A radar antenna turns on top of a spraying drone's nose and needs a cover that lets its signal through all round. The antenna is a panel 96 mm wide and 20 mm thick, and it turns about its upright middle axis. Measured from the seat on the radar's base, it reaches from 16 to 116 mm. The seat is 120 mm across, with a register 5 mm high standing on it, which narrows from 114.8 mm in diameter at its foot to 114.5 mm at its top. The joint must keep water out for good, since the radar is replaced as a unit. Sun, rain, pesticide mist, hosing and light knocks from branches are normal. The yearly need is 30,000.

The cover has to be a plain plastic cup, with no metal, ribs or screws in the beam. ASA withstands sun, and an even 2 mm wall treats the signal alike in every direction.

The turning panel sweeps a radius of 49 mm. The cup's inside narrows from 57.5 mm at the foot to about 54 mm near the top, so at least 5 mm stays free. With a height of 130 mm there are about 10 mm above the panel's corners.

That taper, about 1.6°, also lets such a deep cup leave its core. It is filled from the crown, so the melt runs down evenly and leaves no weld line in the side wall. The crown falls slightly toward an 8 mm rounded edge and sheds water.

The foot slips over the register with 0.1 mm of play at the radius and is bonded there, which seals it without a gasket.

CAD program (CadQuery, mm):

```python
"""Front radome."""

import cadquery as cq

RADAR_D = 120
RADOME_H = 130

d = RADAR_D - 1
taper = 3.5
height = RADOME_H

r, top = d / 2, d / 2 - taper

profile = (
    cq.Sketch()
    .polygon([
        (r, 0),
        (top, height - 2),
        (0, height),
        (0, height - 2),
        (top - 2, height - 4),
        (r - 2, 0),
        (r, 0),
    ])
    .vertices(cq.selectors.NearestToPointSelector((top, height - 2, 0)))
    .fillet(8)
    .reset()
    .vertices(cq.selectors.NearestToPointSelector((top - 2, height - 4, 0)))
    .fillet(6)
    .reset()
)

dome = cq.Workplane("XZ").placeSketch(profile).revolve(360, (0, 0, 0), (0, 1, 0))

result = dome
```
